Wanted: the moving part of a footswitch on a guitar floor unit, 260,000 a year (13 in each unit). A shoe pushes it down 4 mm, it presses a small electric switch through a spring, and a return spring lifts it again.

Heights are from the seat of the bush that guides it, positive upward.
- Bush: 6.35 mm guide from −11 to 2; 8.5 mm spring bore from 2 to 9; 10.3 mm cup from 9 up to the rim at 14.
- The return spring is 8.2 mm outside and 6.6 mm inside, and stands 11 mm long on the floor at height 2 when at rest.
- A DIN 6799 clip, size 5, 0.7 mm thick, stops the upward stroke against the bush's end at −11.
- The contact spring has a 3.8 mm bore. Its upper end is at −13.2 and must hang on by itself during assembly.
- Stamps reach 1,000 N, and the shoe must never rest on the rim first.

The stroke fixes the head. Its underside rests at 13, on the return spring, and lands on the cup's floor at 9. The head is 10 mm across and 6 mm high, so even when fully down it stands 1 mm above the bush's rim. It lands on a ring of 21.8 mm², where 1,000 N makes 46 MPa. The top edge is rounded to 1.5 mm for the shoe.

The 6.2 mm stem has 0.15 mm of play in the guide. A 5 mm groove, 0.75 mm wide, holds the clip just under the bush. Below it a 2 mm spigot tapers from 3.9 to 3.4 mm: the tip enters the contact spring easily and the root grips it.

Cold heading suits this number and wastes almost no steel. The head takes about 15 mm of 6.2 mm wire, 2.4 diameters, gathered in two blows. The groove is then rolled, and chrome protects the C10C steel against wear and rust.

CAD program (OpenSCAD, mm):

```openscad
// Plunger.

$fn = 96;

STROKE = 4;
BUSH_END = -11;
CUP_Z = 9;

HEAD_D = 10;
HEAD_H = 6;
HEAD_R = 1.5;
STEM_D = 6.2;
STEM_END = -13.2;
SPIGOT_D = 3.9;  // the spigot's root grips its spring
SPIGOT_TIP = 3.4;
SPIGOT_L = 2;

HEAD_Z = CUP_Z + STROKE;
GROOVE_D = 5;  // groove for a DIN 6799 clip, size 5
GROOVE_W = 0.75;

head = concat(
    [[HEAD_D / 2, HEAD_Z]],
    [for (a = [0 : 360 / $fn : 90])
        [HEAD_D / 2 - HEAD_R + HEAD_R * cos(a),
         HEAD_Z + HEAD_H - HEAD_R + HEAD_R * sin(a)]],
    [[0, HEAD_Z + HEAD_H]]
);
stem = [
    [STEM_D / 2, STEM_END],
    [STEM_D / 2, BUSH_END - GROOVE_W],
    [GROOVE_D / 2, BUSH_END - GROOVE_W],
    [GROOVE_D / 2, BUSH_END],
    [STEM_D / 2, BUSH_END],
    [STEM_D / 2, HEAD_Z]
];
spigot = [
    [0, STEM_END - SPIGOT_L],
    [SPIGOT_TIP / 2, STEM_END - SPIGOT_L],
    [SPIGOT_D / 2, STEM_END]
];

rotate_extrude()
    polygon(concat(spigot, stem, head));
```
